Two lids on a cleaning boat need handles. One lid belongs to a litter basket that two people lift out of the water by four of them.

- The full basket weighs 240 N. If only two handles are gripped, each takes 120 N.
- Each handle stands in two round feet, 52 mm apart, with sockets of 6.4 mm. The socket's floor is 1.5 mm above the lid.
- An M3 screw comes up through each foot and reaches 5 to 5.5 mm into the handle.
- Two gloveless fingers must fit under it.
- It should stay low, below 40 mm, so that ropes and branches pass.
- Fresh water, sun, frost and daily knocks.
- 800 a year.

A bent rod is the plainest handle, and the feet's sockets suit a 6 mm one. With 120 N in the middle of 52 mm, treated as a simple beam, the moment is 1.56 N m. Over 21.2 mm³ that is 74 MPa, well below the 205 MPa at which 316 yields. Stainless also survives chipped paint.

The rod is bent twice to a 9 mm centreline radius, which leaves no sharp corner for the fingers. The centreline of its top runs 21 mm above its ends. That gives 46 mm between the legs and 19.5 mm of height above the lid, enough for two fingers.

Both ends are drilled and tapped M3, 8 mm deep, so the screws can't bottom before they clamp. The thread leaves 1.5 mm of wall. It is plugged while the loop is powder coated.

The part in CadQuery (millimetres):

```python
"""Lifting loop."""

import cadquery as cq

LOOP_D = 6
LOOP_SPAN = 52
LOOP_H = 21
LOOP_R = 9
LOOP_THREAD, LOOP_DRILLED = 8, 11

path = (
    cq.Workplane("YZ")
    .moveTo(-LOOP_SPAN / 2, 0)
    .lineTo(-LOOP_SPAN / 2, LOOP_H - LOOP_R)
    .tangentArcPoint((LOOP_R, LOOP_R))
    .lineTo(LOOP_SPAN / 2 - LOOP_R, LOOP_H)
    .tangentArcPoint((LOOP_R, -LOOP_R))
    .lineTo(LOOP_SPAN / 2, 0)
)
loop = cq.Workplane("XY", origin=(0, -LOOP_SPAN / 2, 0)).circle(LOOP_D / 2).sweep(path)

feet = cq.Workplane("XY").pushPoints([(0, -LOOP_SPAN / 2), (0, LOOP_SPAN / 2)])
loop = loop.cut(feet.circle(1.5).extrude(LOOP_THREAD))  # M3

feet = cq.Workplane("XY").pushPoints([(0, -LOOP_SPAN / 2), (0, LOOP_SPAN / 2)])
loop = loop.cut(feet.circle(1.25).extrude(LOOP_DRILLED - 0.75))

result = loop
```
